We need a short shaft for a robot's wrist. It takes the flange drive from a belt pulley outside to a mitre gear inside, along the bend axis.

All distances are from the point where the two gear axes cross. The gear, bore 8, sits from 10.2 to 23.5 mm and has an M4 set screw at 19. Two 608 bearings, bore 8, sit at 24 to 31 and 37 to 44, with a rubber shaft seal between them that keeps the gears' grease in. The pulley, also bore 8, runs from 44.5 to 64.7 and has two M4 set screws at 48.3, a quarter turn apart. Half-millimetre shims fill the gaps on either side of the bearings. The mating gear's shaft comes in at right angles and ends 10 mm from the crossing.

The flange joint peaks at 18 N m behind a ratio of 50, and the shaft turns at up to 5,000 rpm. Gear and pulley must come off again for service. 300 a year.

Everything on this shaft has an 8 mm bore, so I leave it plain, without a shoulder or a groove. Gear and pulley close in on the bearings from either side, with a shim between, and a straight shaft can be ground in one pass.

Strength hardly matters: 18 / 50 = 0.36 N m gives under 5 MPa in torsion, even at a flat. The belt's pull bends the shaft harder, but even 100 N, 18 mm beyond the middle of the outer bearing, gives only about 36 MPa. The seal's lip matters more, since it would wear a track in soft steel. I use drawn 42CrMo4 bar, harden it to 45 HRC and grind it to 7.98 mm, an easy sliding fit for gear and pulley. The bearings' inner rings turn under the belt's pull and would creep on such a fit, so they are bonded to the shaft with retaining compound, kept off the seal's lip.

It runs from 10 to 64 mm. The inner end is nearly flush with the gear and stays clear of the other shaft, and the outer end stops just inside the pulley.

Two flats, 0.5 mm deep and 6.5 mm long, lie under the set screws at 19 and 48.3. One screw in each hub drives on its flat, and any burr that it raises there stays below the round, so gear and pulley still slide off. The pulley's second screw bears on the round, which is hard enough to be marked little.

The pulley's flat has to pass the seal's lip when the shaft is pushed in, and sharp edges could cut it. So both flats are milled straight across with a cutter of 1 mm corner radius, which leaves their ends sloping, and their edges are rounded by 0.2 mm and polished after grinding. 4.5 mm of each flat stays level, enough for the 2.5 mm tip of an M4 set screw.

CAD program (FreeCAD, mm):

```python
"""Cross shaft."""

import FreeCAD as App
import Part
from FreeCAD import Vector

SHAFT_WHEEL_HUB_L = 7.5
SHAFT_BEARING = (8, 22, 7)
BEVEL_SCREW = 19
SHAFT_FLAT = 0.5
FLAT_CORNER, FLAT_EDGE = 1, 0.2  # radii: of the cutter's corners, which slope the flats' ends; of the flats' edges, polished after grinding to spare the seal's lip
SHIM = (8, 10.5, 0.5)
SLIDE = 0.02
J5_HUB_OUT = -44
CROSS_SHAFT = (-10, -64)


def eased_shaft(lead=0.5):
    """The round shaft along z, with a chamfer at each end."""
    r, start, end = (SHAFT_BEARING[0] - SLIDE) / 2, -CROSS_SHAFT[0], -CROSS_SHAFT[1]
    body = Part.makeCylinder(r, end - start, Vector(0, 0, start))
    return body.makeChamfer(lead, [e for e in body.Edges if isinstance(e.Curve, Part.Circle)])


def flat_cutter(at):
    """A block across the shaft, centred at that height, with the edges along y rounded."""
    x0, x1 = SHAFT_BEARING[0] / 2 - SHAFT_FLAT, SHAFT_BEARING[0]
    block = Part.makeBox(x1 - x0, 18, 6.5, Vector(x0, -9, at - 3.25))
    return block.makeFillet(FLAT_CORNER, [e for e in block.Edges if e.BoundBox.YLength > 17])


# Milled straight across the shaft, along y
CROSS_SHAFT_FLATS = [flat_cutter(at) for at in (BEVEL_SCREW, SHIM[2] + SHAFT_WHEEL_HUB_L / 2 - J5_HUB_OUT)]

shaft = eased_shaft().rotated(Vector(0, 0, 0), Vector(0, 0, 1), 180)  # the round's seam lies opposite the flats, clear of their edges
for cutter in CROSS_SHAFT_FLATS:
    shaft = shaft.cut(cutter)
shaft = shaft.Solids[0]

round_face = max(shaft.Faces, key=lambda f: f.Area)
rims = [e for e in round_face.Edges if e.CenterOfMass.x > 3]  # where the flats break the round
result = shaft.makeFillet(FLAT_EDGE, rims)
Part.show(result)
```
